In the foot of a turning mast, this part centres the top of a standing aluminium tube of 22 mm diameter that guards cables. Its seat, bored from below, is 30 mm in diameter and 4 mm deep; above it the foot narrows to a 25 mm hole, and a lip seal pressed in afterwards closes the seat from below. The mast turns 170 degrees each way at up to 270 degrees/s, the tube enters from below during assembly, only the cables push sideways, no lubricant may be added, and the yearly need is 300.

The rubbing speed is only 4.7 rad/s × 11 mm = 52 mm/s, with hardly any load. Dry acetal against aluminium is enough, and at 300 a year I turn the bush from rod.

The outside is 30.08 mm, so it holds in the 30 mm seat by its press fit alone. Pressing closes the bore by about 0.09 mm. I turn it to 22.4 mm, which leaves about 0.3 mm of play on the tube.

The bush is 3.8 mm high in a 4 mm seat, so the lip seal below doesn't press on it. The upper outside edge has a 0.5 mm chamfer to start it in the seat, and the lower edge of the bore has 0.6 mm to lead the tube in.

The part in build123d (millimetres):

```python
"""Guard bush."""

from build123d import *

GUARD_D = 22
GUARD_BUSH_D = 30
GUARD_BUSH_H = 4


def half_section(corners):
    """The half section of a round piece in the XZ plane, from corners (diameter, z) or (diameter, z, chamfer)."""
    with BuildSketch(Plane.XZ) as shape:
        Polygon(*turned_points(corners), align=None)
    return shape.sketch


def turned_points(corners):
    spots, points = [Vector(c[0] / 2, c[1]) for c in corners], []
    for k, (corner, here) in enumerate(zip(corners, spots)):
        if len(corner) == 2:
            points.append(here)
        else:
            points += [here + (spots[n % len(spots)] - here).normalized() * corner[2] for n in (k - 1, k + 1)]
    return [(p.X, p.Y) for p in points]


GUARD_BUSH_SECTION = [(GUARD_D + 0.4, 0.2, 0.6), (GUARD_BUSH_D + 0.08, 0.2, 0.3), (GUARD_BUSH_D + 0.08, GUARD_BUSH_H, 0.5), (GUARD_D + 0.4, GUARD_BUSH_H, 0.3)]

with BuildPart() as part:
    revolve(half_section(GUARD_BUSH_SECTION), Axis.Z)

result = part.part
```
